Operators carry a touch pendant to the work and hang it back on the machine's flank. I need the holder it hangs on. It must come off with one hand, and not slide off when bumped.

The pendant is a 58 mm thick nylon case. An upright slot, 8 mm wide and 22 mm high, goes right through it, with 9 mm of case above. It should hang with its back 10 mm off the wall, turned 10 degrees towards the front. The wall is 1.2 mm steel sheet that can take pressed-in M5 nuts. A removable cover starts 46 mm behind the slot's centre line, and must stay free.

The pendant weighs about 1.5 kg, but allow 100 N of downward pull at the outer end. Dry hands, wet glue, 60 machines a year.

A blade on edge suits a narrow upright slot. The hook is 4 mm S235, laser cut, folded once through 80 degrees to give the 10 degree turn, tumbled so no edge cuts hands or nylon, and powder coated.

The arm is 10 mm high, with 2 mm free either side in the slot. Its nose starts 1 mm beyond the pendant's face and rises 10 mm. Arm and nose together measure 20 mm, so the 22 mm slot still passes over them.

To come off, the pendant rises 10 mm, and its top edge needs 19 mm over the arm. The blade is cut away for 24 mm there.

With 100 N at the tip, 71 mm from the root, a section of 4 x 10 mm sees about 107 MPa.

The foot is 38 mm wide and ends 10 mm short of the cover. Two 5.5 mm holes, 24 mm apart, lie above the arm.

The part in FreeCAD (millimetres):

```python
"""Pendant hook. x points out from the wall, y to the machine's rear, z up. The origin is on the wall, level with the arm's top and 2 mm in front of the slot's centre line."""

import math
import FreeCAD as App
import Part
from FreeCAD import Vector

WIDTH = 1800
PENDANT_H = 250
PENDANT_BACK = 42
PENDANT_FRONT = 16
PENDANT_AT, PENDANT_TURN = (WIDTH + 10, 22, 1268), 10
HOOK_T, HOOK_H, HOOK_NOSE, HOOK_WEB, HOOK_FOOT, HOOK_SCREWS = 4, 10, 10, (9, 22), 38, (34, 58)
HOOK_LIFT = 24  # room to lift the pendant over the nose
CLEAR = {3: 3.4, 4: 4.5, 5: 5.5, 6: 6.6, 10: 11}
RIGHT = Vector(1, 0, 0)
UP = Vector(0, 0, 1)


def window(xs, zs, r=0):
    """A cutter between given edges, x along the arm and z up, turned to stand square to the arm."""
    box = Part.makeBox(xs[1] - xs[0], 4 * HOOK_T, zs[1] - zs[0], Vector(xs[0], -2 * HOOK_T, zs[0]))
    if r:
        box = box.makeFillet(r, [e for e in box.Edges if e.BoundBox.YLength > HOOK_T])
    return box.rotated(Vector(0, 0, 0), UP, -PENDANT_TURN)


def folded(start, corner, end, t):
    """The section of a bent sheet: its metal lies left of the line through the points, and the bend, to the left, has an inside radius of t."""
    a = UP.cross(corner - start).normalize()
    b = UP.cross(end - corner).normalize()
    middle = (a + b).normalize()
    centre = corner + (a + b) * (2 * t / (1 + a.dot(b)))
    outside = [centre - n * (2 * t) for n in (a, middle, b)]
    inside = [centre - n * t for n in (b, middle, a)]
    return Part.Face(Part.Wire([
        Part.LineSegment(start, outside[0]).toShape(),
        Part.Arc(*outside).toShape(),
        Part.LineSegment(outside[2], end).toShape(),
        Part.LineSegment(end, end + b * t).toShape(),
        Part.LineSegment(end + b * t, inside[0]).toShape(),
        Part.Arc(*inside).toShape(),
        Part.LineSegment(inside[2], start + a * t).toShape(),
        Part.LineSegment(start + a * t, start).toShape(),
    ]))


HOOK_HOLES = [(HOOK_FOOT - 10, z) for z in HOOK_SCREWS]
PENDANT_T = PENDANT_BACK + PENDANT_FRONT

turn = math.radians(PENDANT_TURN)
nose = PENDANT_AT[0] - WIDTH + PENDANT_T + 1

line = [
    Vector(0, HOOK_FOOT, -HOOK_H),
    Vector(0, 0, -HOOK_H),
    Vector(nose + HOOK_H, -(nose + HOOK_H) * math.tan(turn), -HOOK_H),
]
part = folded(*line, HOOK_T).extrude(UP * (HOOK_SCREWS[1] + 2 * HOOK_H))
part = part.cut(window((HOOK_WEB[0], nose), (0, HOOK_LIFT), 0.8))
part = part.cut(window((HOOK_WEB[1], 2 * nose), (HOOK_NOSE, PENDANT_H)))
for y, z in HOOK_HOLES:
    part = part.cut(Part.makeCylinder(CLEAR[5] / 2, HOOK_T, Vector(0, y, z), RIGHT))

result = part.removeSplitter()
Part.show(result)
```
